A lift carriage needs a bracket for the switch that reports its lowest 20 mm of travel.

Datum: the switch's axis at x = 0; y = 0 at the rear face of the carriage's cross bar; z = 0 on top of the carriage's plate.

- The plate reaches 10 behind the bar. The bar is 30 high. Both are mild steel, and the bracket may join either.
- The switch is an M12 x 1 barrel, 40 long, with one lock nut 17 across flats. It looks rearward.
- Its target is an upright plate with its face at y = 26. With the carriage at the bottom, the target's top edge is at z = 70.
- The switch needs a gap of 4 to the target, adjustable.
- A snagged cable may pull with 50 N.
- One per robot, 500 a year.

To switch 20 mm before the bottom, the axis must lie 20 under the target's top edge, at z = 50. That also puts the lock nut about 10 above the bar, where a spanner reaches it.

The lug is a plain upright tab of S235, cut by laser and welded to the plate and to the bar's rear face. It is 8 thick, so it fits on the 10 of plate behind the bar and stays 18 from the target. The 12 mm hole is for the switch's own thread: eight turns hold the barrel, turning it sets the gap, and the single nut locks it. The hole is made after welding, so heat can't pull it out of line.

At 32 wide the tab leaves 10 around the thread. A 50 N snag at the barrel's cable end stresses it by only about 5 MPa across the hole. The top corners are rounded by 8.

CAD program (CadQuery, mm):

```python
"""Switch lug, drawn at its height over the floor: the top of the carriage's plate, z = 0 in the brief, is at z = 170 here."""

import cadquery as cq

CARRIAGE_Z = (158, 170)
CARRIAGE_SWITCH, SWITCH_LUG_W, SWITCH_LUG_T = (240, 220), 32, 8  # the lower limit: it sees its target plate in the last 20 of the descent

half, z = SWITCH_LUG_W / 2, CARRIAGE_SWITCH[1]

result = (
    cq.Workplane("XY", origin=(0, 0, CARRIAGE_Z[1]))
    .box(SWITCH_LUG_W, SWITCH_LUG_T, z + half - CARRIAGE_Z[1], centered=(True, False, False))
    .edges("|Y and >Z")
    .fillet(8)
    .faces("<Y")
    .workplane(origin=(0, 0, z))
    .hole(12)
)
```
